We need the foot of a welded stand that carries a robot arm. Take the plate's centre as datum, x forward. A hollow steel column, 180 mm in x and 260 in y with 8 mm walls, is welded on top at the centre. Four upright ribs, 10 thick, are welded on too: two in front and two behind, centred on y = ±86 and reaching out to x = ±200. Underneath is a concrete floor, in which we can set M16 studs wherever you want them. The arm and stand weigh 270 kg. When the arm stops hard, it tips the stand with up to 3.2 kN m, in any direction. The free floor is 550 mm in x and 650 in y. The stand is indoors, among wire oil and steel dust. Make 300 a year.

The plate has to spread 3.2 kN m into concrete without bending much. It is 465 × 560 mm of S235, 15 thick, laser cut with its holes, welded to column and ribs and then painted.

Eight 18 mm holes take the studs: four at x = ±205, y = ±240, and one in the middle of each side. Tipped forward, the three rear studs share the pull over 410 mm: 3200 / (3 × 0.41) = 2.6 kN each.

A corner stud stands 149 mm from the nearest rib's side. Over a strip 150 wide, 2600 × 149 / (150 × 15² / 6) = 69 MPa, well under the steel's 235. At 8 mm thick it would be 242 MPa and yield.

The middle studs at the front and rear stand between the ribs, 81 mm from either, so a socket fits over their nuts.

CAD program (build123d, mm):

```python
"""Floor plate."""

from build123d import *

CLEAR = {3: 3.4, 4: 4.5, 5: 5.5, 6: 6.6, 8: 9, 10: 11, 16: 18}
FLOOR_X, FLOOR_Y, FLOOR_T, ANCHOR_X, ANCHOR_Y = 465, 560, 15, 205, 240


def corners(w, h, x=0.0, y=0.0):
    return [(x + i * w / 2, y + j * h / 2) for i, j in ((1, 1), (-1, 1), (-1, -1), (1, -1))]


ANCHORS = corners(2 * ANCHOR_X, 2 * ANCHOR_Y) + [(ANCHOR_X, 0), (-ANCHOR_X, 0), (0, ANCHOR_Y), (0, -ANCHOR_Y)]

with BuildPart() as plate:
    with BuildSketch():
        RectangleRounded(FLOOR_X, FLOOR_Y, 10)
        with Locations(ANCHORS):
            Circle(CLEAR[16] / 2, mode=Mode.SUBTRACT)
    extrude(amount=FLOOR_T)

result = plate.part
```
